In a lunch carrier the bowl stands on a flat strap, 14.3 mm wide and 0.8 mm thick, that lies on the table and rises at the left and right. Nothing yet stops the bowl sliding forward or back. This part does that, and is fixed to the strap where they cross.

Measured from the table and the bowl's axis:
- the bowl's base ring sits 0.8 mm up, and must keep resting on the strap;
- inside a radius of 40 mm the base is raised, its underside 2.0 mm up;
- the bowl's wall has a radius of 69.2 mm from 6 mm up;
- the bowl drops in from above and should be held within 0.2 mm each way;
- a filled stack pushes sideways with up to 20 N.

It is washed daily at 70 °C and handled, so no sharp edges. Yearly need: 100,000.

The part has to pass the main strap without lifting the bowl. It crosses on top, reaching 1.56 mm under a base that is 2.0 mm up, then steps down at 25° to the table, where its top is at 0.76 mm, just below the bowl's ring.

Each end turns up into a tab 11 mm high with an arched top. The tabs' faces stand at 70 mm, and a dimple 0.7 mm high brings the contact to 69.3 mm, 0.1 mm off the wall. The bowl meets a small smooth pad and not the tab's edges.

304 strip, 14.3 × 0.76 mm, is stiff enough: the bowl's wall touches the top of the dimple, so 20 N acts 5.7 mm above the strip's middle and gives 114 / 1.38 = 83 MPa at the bend. A progressive die forms dimples, tabs and steps. The edges are polished round, and the flat crossing takes the spot welds.

The model, in OpenSCAD:

```openscad
// Cross strap.

$fn = 96;
eps = 0.01;

LAND = 1;
STRAP_T = 0.8;
STRAP_W = 14.3;
CRADLE_R = 69.3;
CROSS_T = 0.76;
TAB_X = 70;
TAB_H = 11;
TAB_ARCH = 2;
DIMPLE_Z = 5.5;
DIMPLE_L = 4.5;
DIMPLE_W = 1.5;
DIMPLE_H = TAB_X - CRADLE_R;  // the dimples centre the bowl as closely as the uprights do
JOGGLE_ANGLE = 25;  // the cross strap steps over the main strap

JOGGLE_SLOPE = (STRAP_T - 3 * CROSS_T * (1 - cos(JOGGLE_ANGLE))) / sin(JOGGLE_ANGLE);
SLOPE_X = JOGGLE_SLOPE * cos(JOGGLE_ANGLE);

// each bend has an inner radius of CROSS_T and an outer radius of twice that
BEND_X = CROSS_T * sin(JOGGLE_ANGLE);
JOGGLE_START = STRAP_W / 2 + LAND;
JOGGLE_END = JOGGLE_START + 3 * BEND_X + SLOPE_X;

ARCH_R = (pow(STRAP_W / 2, 2) + pow(TAB_ARCH, 2)) / (2 * TAB_ARCH);
ARCH_ANGLE = asin(STRAP_W / 2 / ARCH_R);

// Points of an arc about c, from angle a to angle b.
function arc(c, r, a, b, n = 24) =
    [for (i = [0:n]) c + r * [cos(a + (b - a) * i / n), sin(a + (b - a) * i / n)]];

// A tapered slot that sinks from x towards the bowl.
module dimple(x) {
    translate([x, 0, DIMPLE_Z])
        rotate([0, -90, 0])
            hull()
                for (side = [-1, 1])
                    translate([0, side * (DIMPLE_L - DIMPLE_W) / 2, -eps])
                        cylinder(h = DIMPLE_H + eps, r1 = DIMPLE_W / 2 + DIMPLE_H + eps, r2 = DIMPLE_W / 2);
}

module arch() {
    rotate([90, 0, 90])
        linear_extrude(4 * TAB_X, center = true)
            polygon(concat(
                [[-STRAP_W / 2, -eps]],
                arc([0, TAB_H - ARCH_R], ARCH_R, 90 + ARCH_ANGLE, 90 - ARCH_ANGLE),
                [[STRAP_W / 2, -eps]]
            ));
}

module profile() {
    bend_top = [JOGGLE_START, STRAP_T - CROSS_T];
    bend_foot = [JOGGLE_END, 2 * CROSS_T];
    bend_tab = [TAB_X - CROSS_T, 2 * CROSS_T];

    polygon(concat(
        // underside, out to the tip of the tab
        [[-eps, STRAP_T]],
        arc(bend_top, CROSS_T, 90, 90 - JOGGLE_ANGLE),
        arc(bend_foot, 2 * CROSS_T, 270 - JOGGLE_ANGLE, 270),
        arc(bend_tab, 2 * CROSS_T, 270, 360),
        [[TAB_X + CROSS_T, TAB_H + eps]],
        // upper side, back to the middle
        [[TAB_X, TAB_H + eps]],
        arc(bend_tab, CROSS_T, 360, 270),
        arc(bend_foot, CROSS_T, 270, 270 - JOGGLE_ANGLE),
        arc(bend_top, 2 * CROSS_T, 90 - JOGGLE_ANGLE, 90),
        [[-eps, STRAP_T + CROSS_T]]
    ));
}

module half_strap() {
    difference() {
        union() {
            intersection() {
                rotate([90, 0, 0])
                    linear_extrude(STRAP_W + 2 * eps, center = true)
                        profile();
                arch();
            }
            dimple(TAB_X);
        }
        dimple(TAB_X + CROSS_T);
    }
}

module strap() {
    union() {
        half_strap();
        mirror([1, 0, 0]) half_strap();
    }
}

strap();
```
